Above a racing drone's battery we carry 300 g of ballast or timing gear. The tray for it also braces the two plates that hold the battery. Datum: the plates' screw holes, z = 0.

- Plates: inner faces at y = ±21, two 3.4 mm holes in each at x = ±9.
- Payload: on top, either on four M3 screws in a 30.5 mm square, put in from below, or under a 16 mm strap.
- Below: the battery's thick leads reach up to z = −4.7. Nothing may rub them.
- A small antenna foot, 12 x 7 mm, is taped to the end that faces −X.

Worst load: a 10 g knock, 29 N from the payload in any direction. The tray is removed now and then. Build 300 a year.

A plain block of 42 x 42 x 7 mm fills the space between the plates. The 7 mm come from the side fixings: an M3 insert needs a 4 mm hole, which leaves 1.5 mm above and below, and the same height suits the antenna's foot.

Strength is no issue. Across the middle 18 mm of width remain, part of it only 5.5 mm thick above the strap. Even if all of it were that thin, 29 N over a 42 mm span would bend it at just 3.4 MPa.

The underside is at z = −3.5, clear of the leads by 1.2 mm. Payload screws therefore sit in counterbores 3.2 mm deep, so no head stands proud. Two slots, 19 x 3 mm, pass the strap. It is 1.2 mm thick, so under a flat underside it would fill the gap right over the leads and rub them. The underside therefore has a recess 1.5 mm deep and 18 mm wide from slot to slot, which takes in the strap's whole thickness: drawn tight, the strap stays 1.5 mm clear of the leads. Screws stay the safer fixing. An 18 x 22 mm eye saves weight.

PA12 powder printing gives holes from three sides without supports, and it grips heat-set inserts well, which lets the screws be undone many times.

The model, in FreeCAD:

```python
"""Payload tray. Braces the side plates. The payload is bolted on the 30.5 mm M3 pattern, or strapped through the two slots.

Here z = 0 is the underside; the brief's datum, the plates' screw holes, lies at z = 3.5.
"""

import FreeCAD as App
import Part
from FreeCAD import Vector

STACK = 30.5  # square of the payload's M3 screws
M3_CLEAR = 3.4
INSERT_HOLE = (2, 6.5)
PACK = (50, 38, 105)
PAD_T = 2
BAY = PACK[1] / 2 + PAD_T
STRAP_W = 16
STRAP_RECESS = 1.5  # deeper than the strap's 1.2 mm, so that it can't rub the battery's leads
TRAY_L = 42
TRAY_H = 7
TRAY_SCREW_X = 9
TRAY_EYE, TRAY_SLOT_X = (18, 22), 14.5


def rounded_box(length, width, height, radius):
    box = Part.makeBox(length, width, height, Vector(-length / 2, -width / 2, 0))
    upright = [e for e in box.Edges if abs(e.BoundBox.ZLength - height) < 1e-3]
    return box.makeFillet(radius, upright)


def slot(x, length, width, height):
    r = width / 2
    y = length / 2 - r
    wire = Part.Wire([
        Part.LineSegment(Vector(x + r, -y, 0), Vector(x + r, y, 0)).toShape(),
        Part.Arc(Vector(x + r, y, 0), Vector(x, y + r, 0), Vector(x - r, y, 0)).toShape(),
        Part.LineSegment(Vector(x - r, y, 0), Vector(x - r, -y, 0)).toShape(),
        Part.Arc(Vector(x - r, -y, 0), Vector(x, -y - r, 0), Vector(x + r, -y, 0)).toShape(),
    ])
    return Part.Face(wire).extrude(Vector(0, 0, height))


tray = rounded_box(TRAY_L, 2 * BAY, TRAY_H, 2)
tray = tray.cut(rounded_box(*TRAY_EYE, TRAY_H, 3))
for x in (-TRAY_SLOT_X, TRAY_SLOT_X):
    tray = tray.cut(slot(x, STRAP_W + 3, 3, TRAY_H))

# recess for the strap, from slot to slot
tray = tray.cut(Part.makeBox(2 * TRAY_SLOT_X, STRAP_W + 2, STRAP_RECESS,
                             Vector(-TRAY_SLOT_X, -(STRAP_W + 2) / 2, 0)))

for x in (-STACK / 2, STACK / 2):
    for y in (-STACK / 2, STACK / 2):
        tray = tray.cut(Part.makeCylinder(M3_CLEAR / 2, TRAY_H, Vector(x, y, 0)))
        tray = tray.cut(Part.makeCylinder(3, 3.2, Vector(x, y, 0)))

for side in (-1, 1):
    for x in (-TRAY_SCREW_X, TRAY_SCREW_X):
        tray = tray.cut(Part.makeCylinder(*INSERT_HOLE, Vector(x, side * BAY, TRAY_H / 2), Vector(0, -side, 0)))

result = tray.removeSplitter()
Part.show(result)
```
